This part carries every other piece of a hand-held paint spray gun, leads its air and paint, and is its grip and hanging hook.

Datum: needle axis at the head's shoulder; x rearward, z up, middle plane, mm.

- Cap ring: M36x1.5, x -11.5 to -2.5
- Nozzle: M10x1 from x -3; 120° seat, 9 wide at x 7.8
- Packing: floor x 21; nut M6x0.75 from the rear
- Needle bushing: M14x1 at x 89.5, 29 deep
- Fan valve (83.5, 19.5), M11x1, seat 22 deep, entered from behind; air valve (61.5, -22), M12x1, 45.5 deep, from the front; both axes rise 4° rearward
- Flow valve: (95, -114), M11x1, upward, seat 72 deep
- Air inlet: (115.5, -111.5), M12x1, 15° off vertical
- Paint inlet: (27.2, 32.6), M12x1, leaning back 23.5°
- Trigger: 20 inside, 5 mm pin at (46.5, 26.5); its web crosses the needle from x 37 to 46

Centre and fan air reach the head's floor inside and outside a 21.5 mm seal ring. 7 bar, thinner, 100 N trigger pull; 8,000 yearly.

Eight threaded bores at five different slants, a hook and a grip have to be one light, tight piece. I drop-forge it in aluminium 6061, age it to T6, machine the bores and anodise it. A die casting could leak through pores between paint and air.

The dies part in the middle plane, where the axes of all eight bores lie. Crowned sides give the draft, and the grip grooves open toward the dies. The grip is 19.5 mm thick, which leaves more than 3 mm on each side of the flow valve's 11 mm thread.

Air runs in straight drillings of 7.5 mm up the grip, 4.5 mm between the valves and 4 mm to the head. Each starts in the mouth of a bore, so none needs a plug. The centre air passes left of the paint duct, the fan air right of it.

Behind the head, from x = 30.5, a window is open below z = 7.3 for the trigger's web and the packing nut. The pivot boss is 19.2 mm wide, 0.4 mm clear of the trigger on each side.

The part in CadQuery (millimetres):

```python
"""Body."""

from math import cos, radians, sin, tan
import cadquery as cq


def axis(x, z, angle):
    """A bore's frame in the gun's middle plane: its z rises by angle from the needle's axis, its x lies across the gun."""
    return cq.Plane((x, 0, z), (0, 1, 0), (cos(radians(angle)), 0, sin(radians(angle))))


VALVE_TILT, CUP_LEAN, INLET_LEAN = 4, 23.5, 15
CUP_FOOT, BOSS_LENGTH, BOSS_D = 13, 35.5, 19.5
PIVOT_X, PIVOT_Z, PIVOT_D, PIVOT_BOSS, PIVOT_WIDTH = 46.5, 26.5, 5, 15, 19.2
NEEDLE = axis(0, 0, 0)
REAR = axis(89.5, 0, 0)
FAN = axis(83.5, 19.5, VALVE_TILT)
VALVE = axis(61.5, -22, VALVE_TILT)
FLOW = axis(95, -114, -90)
INLET = axis(115.5, -111.5, INLET_LEAN - 90)
BOSS = cq.Workplane(axis(CUP_FOOT, 0, 90 - CUP_LEAN)).workplane(offset=BOSS_LENGTH).plane
PIVOT = cq.Plane((PIVOT_X, 0, PIVOT_Z), (1, 0, 0), (0, 1, 0))
POINT, FLAT = 118, 180
CONE = tan(radians(90 - POINT / 2)) / 2  # depth of a drill's point per mm of diameter
UPPER_WIDTH, LOWER_WIDTH, HOOK_WIDTH, SPUR_WIDTH = 18, 19.5, 10, 15
UPPER = [(16, 7.3, 1, 23, 10, 1), (54.3, 7.3, 5, 56, 9.5, 6.5), (59.9, -13, 1, 62, -12, 1), (94.2, -13, 1, 92, -12, 1),
         (83.4, 27, 1.5, 83, 21, 1.5), (46, 24.4, 3, 46, 18.5, 3), (41, 32, 2, 42, 27, 2), (24, 24, 1, 30, 21, 1)]
LOWER = [(57.8, -7, 1.2, 61, -10, 0.8), (64.5, -31, 2, 66, -27, 1.5), (73.8, -31.3, 4, 78, -27.5, 7), (83.6, -56.5, 16, 91, -56, 20),
         (82.3, -66.5, 8, 90, -68, 12), (72.5, -72.5, 2.5, 82, -75, 3), (84.7, -99.5, 30, 91, -98, 35), (85.8, -114.5, 1.5, 91, -113, 1),
         (107, -114.5, 15, 107, -113, 14), (124.4, -109.6, 1.5, 117.5, -110, 1), (117.3, -81.5, 110, 109.5, -82, 100), (98, -30.2, 13, 92.5, -28, 16),
         (117.9, -20.3, 2, 110, -18.7, 1), (115, -11.2, 1.5, 109, -13.7, 1), (94.3, -11.2, 2.5, 92, -13.7, 2.5), (93.1, -7, 1, 90.5, -10, 0.8)]
HOOK = [(31, 22.5, 1, 33, 22.5, 1), (46.4, 40.3, 35, 47.2, 39.2, 34), (62.7, 48.2, 20, 62.9, 47, 19), (72.3, 47.5, 6, 71.6, 46.3, 5),
        (77, 38.3, 1, 75.6, 39, 0.3), (73.8, 37.6, 1, 74.6, 38.6, 0.3), (71.3, 42.7, 4, 71.8, 43.8, 4), (62, 42.4, 12, 61.5, 43.5, 12),
        (52.2, 33, 8, 51, 33.5, 9), (52.5, 26, 3.5, 51.3, 25, 4), (59, 22.5, 0.5, 56, 22.3, 0.3), (50, 18, 1, 50, 19, 1)]
SPUR = [(57.2, -74.8, 0.7, 68, -73.2, 0.3), (57.2, -76.5, 0.7, 68, -74.2, 0.3), (85, -74, 1, 84, -73, 1), (85, -67.5, 1, 84, -69.5, 1)]
GRIP_GROOVES = [[(94.5, -30.5), (98, -37.5), (104.5, -45)], [(103, -36), (99.5, -44.5), (98.5, -52.5)], [(101, -60), (106.5, -63.5), (113, -66)],
                [(108, -54), (107, -65.5), (107, -76)], [(105, -68.5), (110.5, -77), (119, -85.5)], [(117, -76.5), (114.5, -91.5), (114.5, -104.5)],
                [(111, -89.5), (115.5, -96), (123.5, -103)], [(93, -64.5), (89, -78.5), (80.5, -93)], [(76, -81), (89, -90), (99, -99)],
                [(95, -89), (90, -95.5), (83.5, -103)], [(82.5, -98), (94.5, -104), (104, -110.5)]]
GROOVE_WIDTH, GROOVE_DEPTHS, GROOVE_FLANK = 1.6, (0.7, 0.8, 0.9), 0.55
HEAD = [(0, 18.2, -18.2, 18.2), (6, 17, -16.5, 18), (12, 14.7, -13.8, 18), (18, 12.3, -10.6, 18.5), (24, 10.4, -8.2, 19.5), (31, 9.2, -6.5, 21), (38, 8, -5.5, 22)]  # x, half width, bottom, top
HEAD_REAR, HEAD_CROWN, HEAD_BLEND, WINDOW_TOP, STOCK = 30.5, 45, 2, 11, 1
HEAD_FRONT, HEAD_FLOOR = -11.5, -3
HEAD_THREAD = (36, 1.5, HEAD_FRONT, -2.5)
SPIGOT = [(34, HEAD_FRONT), (36, HEAD_FRONT + 1), (36, -2.5), (33.6, -2.5), (33.6, 0)]
HEAD_BORE = [(31, HEAD_FRONT), (31, HEAD_FLOOR)]
NOZZLE_SEAT, PACKING_SEAT, FAN_SEAT, FLOW_SEAT, HOUSING_FLOOR, SPRING_FLOOR, BUSHING_FLOOR = 7.8, 21, -22, -72, 16, 45.5, -29
HEAD_SEAT_D, HEAD_SEAT_ANGLE = 9, 120  # a bored cone, which parts paint from air and is too flat to swage the nozzle's nose


def on_head_seat(d):
    """Where the cone that head and nozzle share has this diameter."""
    return d, NOZZLE_SEAT + (HEAD_SEAT_D - d) / 2 / tan(radians(HEAD_SEAT_ANGLE / 2))


HEAD_SEAT = [on_head_seat(HEAD_SEAT_D), on_head_seat(6)]
FAN_PORT, FLOW_PORT = 4, 7
BORES = {  # frame, holes, thread; bushing, fan valve and air valve engage theirs for four turns or so, short of the air passages
    "nozzle": (NEEDLE, [(9, HEAD_FLOOR, NOZZLE_SEAT - 0.1, POINT), (6, NOZZLE_SEAT, 17, POINT), (3.3, 17, PACKING_SEAT + 1, POINT)], (10, 1, HEAD_FLOOR, NOZZLE_SEAT - 1.7)),
    "gland": (NEEDLE, [(5.25, HEAD_REAR, PACKING_SEAT, POINT)], (6, 0.75, HEAD_REAR, 22.4)),
    "bushing": (REAR, [(16.5, 5, 0, FLAT), (13, 0, BUSHING_FLOOR, FLAT), (7.5, BUSHING_FLOOR, -36, POINT)], (14, 1, 0, -6.8)),
    "fan": (FAN, [(14.5, 5, 0, FLAT), (10, 0, FAN_SEAT, POINT), (FAN_PORT, FAN_SEAT, -38, POINT)], (11, 1, 0, -6.8)),
    "valve": (VALVE, [(12.5, -4, 2, FLAT), (11, 2, HOUSING_FLOOR, FLAT), (9.5, HOUSING_FLOOR, SPRING_FLOOR, FLAT)], (12, 1, 2, 7.5)),
    "flow": (FLOW, [(16, 2, 0, FLAT), (10, 0, FLOW_SEAT, POINT), (FLOW_PORT, FLOW_SEAT, -91.5, POINT)], (11, 1, 0, -14)),
    "inlet": (INLET, [(17, 3, 0, FLAT), (11, 0, -32, POINT)], (12, 1, 0, -15)),
    "paint": (BOSS, [(21, 3, 0, FLAT), (11, 0, -15, POINT)], (12, 1, 0, -13.4)),
}
PASSAGES = [  # diameter, from, to: each is drilled through the mouth of a bore
    (7.5, (117, 0, -111), (97.5, 0, -74)),  # inlet to the flow valve
    (4.5, (86.5, 0, 0), (70.2, 0, -17.5)),  # air valve to the bushing's waist
    (4.5, (80.5, 0, 19.3), (63.6, 0, 5)),  # waist to the fan chamber
    (4.5, (-8, -5.5, 5.1), (12, -5.5, 8.7)),  # centre air, left of the paint: a stepped hole
    (4, (12, -5.5, 8.7), (67, -5.5, 18.6)),
    (4, (-4, 8.5, 10.2), (49, 1.8, 17)),  # horn air, right of the paint
    (4, BOSS.toWorldCoords((0, 0, -15)), BOSS.toWorldCoords((0, 0, 1 - BOSS_LENGTH))),  # paint: drilled in the same jig as the air beside it
]


def rounded(corners, offset):
    """A wire from corners (x, z, radius), offset from the gun's middle plane."""
    wire = cq.Workplane("XZ").workplane(offset=offset)
    points = [cq.Vector(x, z) for x, z, _ in corners]
    for i, (_, _, radius) in enumerate(corners):
        corner = points[i]
        back = (points[i - 1] - corner).normalized()
        ahead = (points[(i + 1) % len(points)] - corner).normalized()
        half = back.getAngle(ahead) / 2
        start = corner + back * (radius / tan(half))
        middle = corner + (back + ahead).normalized() * (radius / sin(half) - radius)
        end = corner + ahead * (radius / tan(half))
        wire = wire.lineTo(start.x, start.y) if i else wire.moveTo(start.x, start.y)
        wire = wire.threePointArc((middle.x, middle.y), (end.x, end.y))
    return wire.close().val()


def turned(outline, at, ring=False):
    """Revolves an outline about z: closed on the axis, or on itself as a ring."""
    corners = [(d / 2, z) for d, z in outline]
    if not ring:
        corners += [(0, c[1]) for c in (outline[-1], outline[0]) if c[0]]
    profile = cq.Workplane(cq.Plane(at.origin, at.xDir, -at.yDir)).polyline(corners).close()
    return profile.revolve(360, (0, 0, 0), (0, 1, 0))


def drilled(cavity, *holes, at):
    """Adds drilled holes to the cavity."""
    for d, start, end, point in holes:
        tip = [(0, end + d * CONE * (1 if end > start else -1))] if point == POINT else []
        cavity = cavity.union(turned([(d, start), (d, end), *tip], at))
    return cavity


def tapped(cavity, *threads, at):
    return drilled(cavity, *[(d, start, end, FLAT) for d, _, start, end in threads], at=at)


def cross_drilled(cavity, *holes):
    for d, start, end in holes:
        run = cq.Vector(end) - cq.Vector(start)
        cavity = drilled(cavity, (d, 0, run.Length, POINT), at=cq.Plane(start, normal=run))
    return cavity


def plate(rows, width):
    """A forged plate, crowned from its parting line to its flat sides, which gives it its draft."""
    sections, last = [], radians(75)
    for k in range(-5, 6):
        f = (1 - cos(last * k / 5)) / (1 - cos(last))
        corners = [[a + (b - a) * f for a, b in zip(row[:3], row[3:])] for row in rows]
        sections.append(rounded(corners, width / 2 * sin(last * k / 5) / sin(last)))
    return cq.Solid.makeLoft(sections)


def crown_height(grip, spot):
    """The grip's half width at a spot in the middle plane, or 0 beside the grip."""
    faces = grip.facesIntersectedByLine(spot, (0, 1, 0), direction="AlongAxis")
    if not faces:
        return 0
    face, y = faces[-1], LOWER_WIDTH / 2
    for _ in range(20):
        point = cq.Vector(spot.x, y, spot.z)
        normal, foot = face.normalAt(*face.paramAt(point))
        step = (foot - point).dot(normal) / normal.y
        y += step
        if abs(step) < 1e-6:
            break
    return y


def grip_groove(grip, points, depth):
    """A V groove along an arc on the grip's far side. It follows the crown and opens toward the die."""
    arc = cq.Edge.makeThreePointArc(*[cq.Vector(x, 0, z) for x, z in points])
    half, sections = GROOVE_WIDTH / 2, []
    for k in range(13):
        spot, along = arc.positionAt(k / 12), arc.tangentAt(k / 12)
        y = crown_height(grip, spot) - depth
        corners = [(0, y), (half, y + GROOVE_FLANK), (half + 0.3, 12), (-half - 0.3, 12), (-half, y + GROOVE_FLANK)]
        sections.append(cq.Wire.makePolygon(
            [spot + cq.Vector(along.z * u, v, -along.x * u) + along * ((v - y) * (k - 6) / 60) for u, v in corners], close=True))
    return cq.Solid.makeLoft(sections)


def make_body_forging():
    sections = [cq.Workplane(axis(x, (top + bottom) / 2, 0)).ellipse(half, (top - bottom) / 2).val() for x, half, bottom, top in HEAD]
    head = (
        cq.Workplane(obj=cq.Solid.makeLoft(sections))
        .union(turned([(BOSS_D, 6 - BOSS_LENGTH), (BOSS_D, STOCK), (0, 2 * STOCK)], BOSS))
        .faces("%CYLINDER").edges("%BSPLINE").fillet(HEAD_BLEND)
    )
    window = cq.Workplane("XY", origin=(HEAD_REAR, 0, WINDOW_TOP)).rect(20, 30).extrude(-30)
    crown = cq.Workplane("XY", origin=(HEAD_REAR - HEAD_CROWN, 0, WINDOW_TOP)).circle(HEAD_CROWN).extrude(-30)
    head = head.cut(window.cut(crown))

    grip = plate(LOWER, LOWER_WIDTH)
    forging = cq.Workplane(obj=grip)
    for k, points in enumerate(GRIP_GROOVES):
        groove = grip_groove(grip, points, GROOVE_DEPTHS[k % 3])
        forging = forging.cut(cq.Workplane(obj=groove).add(groove.mirror("XZ")), clean=False)
    for rows, width in ((SPUR, SPUR_WIDTH), (UPPER, UPPER_WIDTH), (HOOK, HOOK_WIDTH)):
        forging = forging.union(cq.Workplane(obj=plate(rows, width)), clean=False)
    forging = forging.union(head, clean=False)
    stub = HEAD_THREAD[0] + 2 * STOCK
    forging = forging.union(turned([(0, HEAD_FRONT - 2.5 * STOCK), (stub, HEAD_FRONT - STOCK), (stub, -STOCK), (stub - 2.8 * STOCK, STOCK)], NEEDLE), clean=False)
    return forging.union(turned([(PIVOT_BOSS - 2, -PIVOT_WIDTH / 2), (PIVOT_BOSS - 1, 1 - PIVOT_WIDTH / 2), (PIVOT_BOSS, 0), (PIVOT_BOSS - 1, PIVOT_WIDTH / 2 - 1), (PIVOT_BOSS - 2, PIVOT_WIDTH / 2)], PIVOT), clean=False)


cavity = turned([(0, HEAD_FRONT - 5), (0, HEAD_FRONT), *SPIGOT, (45, 0), (45, HEAD_FRONT - 5)], NEEDLE, ring=True)
cavity = cavity.union(turned(HEAD_BORE, NEEDLE))
for frame, holes, thread in BORES.values():
    cavity = drilled(cavity, *holes, at=frame)
    cavity = tapped(cavity, thread, at=frame)
cavity = cavity.union(turned([(HEAD_SEAT[0][0], NOZZLE_SEAT - 1), *HEAD_SEAT], NEEDLE))
cavity = cross_drilled(cavity, *PASSAGES)
cavity = drilled(cavity, (PIVOT_D, -PIVOT_WIDTH, PIVOT_WIDTH, FLAT), at=PIVOT)

result = make_body_forging().cut(cavity)
```
